Two folding propeller blades need a hub. Each blade weighs 10 g, with its centre of mass taken at 90 mm from the shaft's axis, and turns at 7800 rpm. Its root is 9 mm wide and 8 mm thick and swings on a 3 mm screw. The pivots lie 21 mm to each side of the axis, square to it. Blades open by centrifugal force, must stop square to the shaft, and fold 90 degrees aft. The root has a square heel 4.5 mm inboard of its pivot on one side and is rounded on the other.

The motor's shaft is 5 mm, with a flat 2 mm from its axis. Between the shaft's collar and the cap that is screwed on behind there are 10 mm. The pivot screws are M3 by 20 with 4 mm lock nuts. Peak torque is 0.7 N m. The hub works in the open, in dust. Yearly need: 100.

Centrifugal force rules this part: 0.010 kg × 0.09 m × (817 rad/s)² = 600 N at each pivot. I mill it from 6061-T6, which also holds the pivots and the shaft bore true to each other.

It is a bar with round ends, 52 by 10 mm and 14 mm thick along the pivots. That leaves room for the nut on a 20 mm screw. A slot 8.1 mm wide at each end takes the root with 0.1 mm play and leaves two cheeks of 2.95 mm. Beside the 3.1 mm hole they have 2 × 6.9 × 2.95 = 41 mm², so they see 15 MPa.

The slot ends in a flat shoulder 16.47 mm from the axis. The blade's square heel meets it when open, and the rounded side lets it fold.

The bore is 5.03 mm, with a countersink at one end. An M3 set screw on the shaft's flat carries the torque. The pivot holes are chamfered by 0.3 mm at their outer ends.

The model, in CadQuery:

```python
"""Yoke. The shaft runs along y, the pivots along z."""

import cadquery as cq

LEAD_IN = 0.3
SHAFT_D = 5
YOKE, PIVOT_X, PIVOT_D, BLADE_ROOT, ROOT_PLAY = (10, 14), 21, 3, (9, 8), 0.1

FORK_X = PIVOT_X - BLADE_ROOT[0] / 2 - 0.03  # the shoulder that stops a blade

slots = (
    cq.Workplane("XY")
    .pushPoints([(-FORK_X - 10, 0), (FORK_X + 10, 0)])
    .box(20, 20, BLADE_ROOT[1] + ROOT_PLAY)
)

result = (
    cq.Workplane("XY", origin=(0, 0, -YOKE[1] / 2))
    .slot2D(2 * PIVOT_X + YOKE[0], YOKE[0])
    .pushPoints([(-PIVOT_X, 0), (PIVOT_X, 0)])
    .circle(PIVOT_D / 2 + 0.05)
    .extrude(YOKE[1])
    .edges("%CIRCLE")
    .edges(cq.selectors.RadiusNthSelector(0))
    .chamfer(LEAD_IN)
    .cut(slots)
    .copyWorkplane(cq.Workplane("XZ", origin=(0, -YOKE[0] / 2, 0)))
    .cskHole(SHAFT_D + 0.03, SHAFT_D + 2 * LEAD_IN, 90)
    .copyWorkplane(cq.Workplane("XY"))
    .circle(3 / 2)
    .cutBlind(YOKE[1])  # M3 for the set screw
)
```
